The last gear of a servo is also its output shaft. Heights are from the lower bearing's underside.

- Lower bearing, 6 × 12 × 3 mm, at 0 to 3.0, stands on a fixed post: its outer ring turns with you. Touch no face inside 10.2 mm.
- Upper bearing, 6 × 10 × 2.5 mm, at 7.6 to 10.1: touch only its inner ring, up to 7.0 mm.
- Driving pinion: 13 teeth, module 0.4, 20°, shift +0.4, 11.0 mm away, at 1.45 to 5.5. On its axis a 4.74 mm gear lies below 1.05, and a 15.1 mm wheel at 5.5 to 7.2.
- Fixed stops at 5.5 to 7.6, beyond 5.3 mm radius, meet your 2 mm stud, 6.6 mm out, opposite the pinion at neutral.
- A plastic coupler, 3.48 × 4.58 × 4.4 mm, presses in from below, its back at 7.2.
- Horn: 25-tooth spline, 5.9 mm, bare from 11.3 to 15.3, M3 screw.

Housing radius is 8.8 mm. Stall: 1.5 N m, 75 N on the horn. 100,000 a year.

A 25-tooth spline of 5.9 mm is about module 0.22, finer than our finest hob of module 0.3, and the part also needs a stud and a rectangular pocket. Metal injection moulding forms them all at once, in stainless 420. It is then tapped, hardened to 48 HRC and ground at both bearing seats.

The wheel has 42 teeth, 17.28 mm across and 3.65 mm wide. Each gap ends in a full round against cracking. Below 1.45 mm the wheel narrows to a 14 mm skirt, because full teeth would touch the 4.74 mm gear.

The skirt slides over the lower bearing with a 12.005 mm recess, and a 5.99 mm journal slides into the upper one. Nothing is pressed through the balls. A shoulder 0.25 mm below the upper bearing sets the end play.

The stud takes 1.5 / 0.0066 = 227 N, so its root is rounded by 0.15 mm. The horn screw's hole ends 0.85 mm above the coupler's pocket.

CAD program (build123d, mm):

```python
"""Output gear. z = 0 is the lower bearing's underside; the heights among the constants count from the servo's base, 28.7 below it."""

from collections import namedtuple
from math import acos, cos, pi, radians, sin, tan
from build123d import *

DRAFT = 0.5
EDGE_R = 0.3
FINE_R = 0.15
FILM = 0.05
Gear = namedtuple("Gear", "module teeth shift thin")
PRESSURE_ANGLE, SHIFT = 20, 0.4
OUTPUT_WHEEL = Gear(0.4, 42, -SHIFT, 0.03)
ROOT_ROUND = 0.21  # the hob rounds the roots that it cuts; the moulded output wheel has a full round of this height in each gap


def tip_d(gear):
    return gear.module * (gear.teeth + 2 + 2 * gear.shift)


def cut_shift(gear):
    """The shift at which the teeth come out thinned."""
    return gear.shift - gear.thin / (2 * gear.module * tan(radians(PRESSURE_ANGLE)))


END_PLAY = 0.25  # of each shaft, between two mouldings
LOWER_Z = 27.35
LOWER_PINION_L = 2.75
UPPER_Z = LOWER_Z + LOWER_PINION_L + FILM
OUTPUT_Z, OUTPUT_B = 28.7, 3.65  # the foot of its skirt; its teeth start level with the driving pinion's
BREAK, LEAD_IN = 0.1, 0.3
SPLINE_TEETH, SPLINE_D, SPLINE_ROOT, SPLINE_LAND, SPLINE_FROM, SPLINE_TOP = 25, 5.9, 5.25, 0.1, 39.2, 44.0
HORN_THREAD, HORN_CORE, HORN_THREAD_L, HORN_DRILL_L, HORN_SINK = 3.0, 2.5, 5.5, 6.5, 3.6
Bearing = namedtuple("Bearing", "bore inner outer d width")  # bore, the rings' facing diameters, outside, width
UPPER_BEARING_Z = 36.3
LOWER_BEARING = Bearing(6, 7.7, 10.2, 12, 3.0)  # MR126, static rating 295 N
JOURNAL_D, RECESS_D = 5.99, 12.005  # the gear slides into one bearing and over the other, so nothing is pressed through their balls
HUB_D, HUB_TOP, SKIRT_D = 6.6, UPPER_BEARING_Z - END_PLAY, 14.0
RELIEF, RELIEF_D = 0.2, 9.8  # room over the ring that a shoulder must not touch
STOP_R = 6.6
STOP_D = 2.0
STOP_TOP = 35.8
POCKET = (3.4, 4.5)
POCKET_R = 0.5
POCKET_TOP = 35.9
UP = (Align.CENTER, Align.CENTER, Align.MIN)


def level(z, x=0.0):
    return Plane(origin=(x, 0, z))


def drafted(sketch, height, edge=0.0, angle=DRAFT):
    """A sketch drawn upward with draft; edge rounds its top."""
    with BuildPart() as block:
        extrude(sketch, height, dir=(0, 0, 1))
        sides = [f for f in block.faces() if abs(f.normal_at().Z) < 0.5]
        draft(sides, level(sketch.vertices()[0].Z), angle)
        if edge:
            fillet(block.faces().sort_by(Axis.Z)[-1].edges(), edge)
    return block.part


def peg(d, z0, z1, x=0.0, y=0.0, edge=0.0, angle=DRAFT):
    """A drafted round, d across at z0 and thinner toward z1."""
    with BuildPart() as cone:
        with Locations(Location((x, y, z0), (0 if z1 > z0 else 180, 0, 0))):
            Cone(d / 2, d / 2 - abs(z1 - z0) * tan(radians(angle)), abs(z1 - z0), align=UP)
        if edge:
            fillet(cone.edges().filter_by(GeomType.CIRCLE).sort_by(Axis.Z)[-1 if z1 > z0 else 0], edge)
    return cone.part


def turned(points):
    """Half a section, as (radius, z), to revolve about Z."""
    with BuildSketch(Plane.XZ) as section:
        with BuildLine():
            Polyline(*points, close=True)
        make_face()
    return section.sketch


def tooth_gaps(gear, root_round=0.0):
    """The involute gaps; a tooth stands on +X. root_round: how far above the root a full round runs into the flanks."""
    pitch_r, pressure = gear.module * gear.teeth / 2, radians(PRESSURE_ANGLE)
    base_r, root_r = pitch_r * cos(pressure), pitch_r - gear.module * (1.25 - cut_shift(gear))
    foot_r = root_r + root_round
    start_r, end_r = max(base_r, foot_r), tip_d(gear) / 2 + 0.02
    gap = gear.module * (pi / 2 - 2 * cut_shift(gear) * tan(pressure))

    def flank(r, side):
        roll = acos(min(base_r / r, 1))
        angle = gap / (2 * pitch_r) - (tan(pressure) - pressure) + (tan(roll) - roll)
        return r * cos(angle), side * r * sin(angle)

    with BuildSketch() as one:
        with BuildLine():
            for side in (1, -1):
                ThreePointArc(*[flank(r, side) for r in (start_r, (start_r + end_r) / 2, end_r)])
                if foot_r < base_r:
                    Line(flank(foot_r, side), flank(base_r, side))
            ThreePointArc(flank(foot_r, 1), (root_r, 0), flank(foot_r, -1))
            ThreePointArc(flank(end_r, 1), (end_r, 0), flank(end_r, -1))
        make_face()
    with BuildSketch() as gaps:
        with PolarLocations(0, gear.teeth, 180 / gear.teeth):
            add(one.sketch)
    return gaps.sketch


OUTPUT_L, SKIRT_L, HUB_L, JOURNAL_L, POCKET_L = (z - OUTPUT_Z for z in (SPLINE_TOP, UPPER_Z, HUB_TOP, SPLINE_FROM, POCKET_TOP))
WHEEL_L, RELIEF_L = SKIRT_L + OUTPUT_B, LOWER_BEARING.width + RELIEF


def spline_outline():
    """Straight-flanked teeth with a narrow land at tip and root."""
    pitch, land = 2 * pi / SPLINE_TEETH, SPLINE_LAND / SPLINE_D
    tooth = [(SPLINE_D, -land), (SPLINE_D, land), (SPLINE_ROOT, pitch / 2 - land), (SPLINE_ROOT, pitch / 2 + land)]
    return [(d / 2 * cos(k * pitch + angle), d / 2 * sin(k * pitch + angle)) for k in range(SPLINE_TEETH) for d, angle in tooth]


def output_gear_skin(journal_d):
    """The outside: skirt, wheel, hub, journal, spline, and the stud that meets the cover's stops."""
    tip = tip_d(OUTPUT_WHEEL) / 2
    with BuildPart() as skin:
        revolve(turned([(0, 0), (SKIRT_D / 2, 0), (SKIRT_D / 2, SKIRT_L), (tip, SKIRT_L), (tip, WHEEL_L - BREAK), (tip - BREAK, WHEEL_L), (HUB_D / 2, WHEEL_L), (HUB_D / 2, HUB_L),
                        (journal_d / 2, HUB_L), (journal_d / 2, JOURNAL_L - 2 * BREAK), (SPLINE_D / 2 + 0.01, JOURNAL_L), (0, JOURNAL_L)]), Axis.Z)
        extrude(tooth_gaps(OUTPUT_WHEEL, ROOT_ROUND), WHEEL_L, mode=Mode.SUBTRACT)
        with BuildSketch(level(JOURNAL_L), mode=Mode.PRIVATE) as spline:
            Polygon(*spline_outline(), align=None)
        with BuildPart():
            add(drafted(spline.sketch, OUTPUT_L - JOURNAL_L, angle=DRAFT / 2))
            add(peg(SPLINE_D + 2 * (OUTPUT_L - JOURNAL_L - FINE_R), JOURNAL_L, OUTPUT_L, angle=45), mode=Mode.INTERSECT)
        add(peg(STOP_D, WHEEL_L, STOP_TOP - OUTPUT_Z, -STOP_R, edge=EDGE_R))
        fillet(skin.edges(Select.LAST).filter_by(GeomType.CIRCLE).sort_by(Axis.Z)[0], FINE_R)  # the stud's root
    return skin.part


def output_gear_room(recess_d):
    """From below: the lower bearing's seat, the room over its inner ring, and the coupler's pocket."""
    r, depth = recess_d / 2, LOWER_BEARING.width
    with BuildPart() as room:
        revolve(turned([(0, 0), (r + LEAD_IN, 0), (r, LEAD_IN), (r, depth), (RELIEF_D / 2, depth), (RELIEF_D / 2, RELIEF_L), (0, RELIEF_L)]), Axis.Z)
        with BuildSketch(level(RELIEF_L), mode=Mode.PRIVATE) as pocket:
            RectangleRounded(*POCKET, POCKET_R)
        add(drafted(pocket.sketch, POCKET_L - RELIEF_L, angle=DRAFT / 2))
    return room.part


drill_z, point = OUTPUT_L - HORN_DRILL_L, HORN_CORE / 2 / tan(radians(59))
horn_hole = [(0, OUTPUT_L), (HORN_SINK / 2, OUTPUT_L), (HORN_THREAD / 2, OUTPUT_L - (HORN_SINK - HORN_THREAD) / 2), (HORN_THREAD / 2, OUTPUT_L - HORN_THREAD_L),
             (HORN_CORE / 2, OUTPUT_L - HORN_THREAD_L), (HORN_CORE / 2, drill_z), (0, drill_z - point)]
with BuildPart() as gear:
    add(output_gear_skin(JOURNAL_D))
    add(output_gear_room(RECESS_D), mode=Mode.SUBTRACT)
    revolve(turned(horn_hole), Axis.Z, mode=Mode.SUBTRACT)

result = gear.part
```
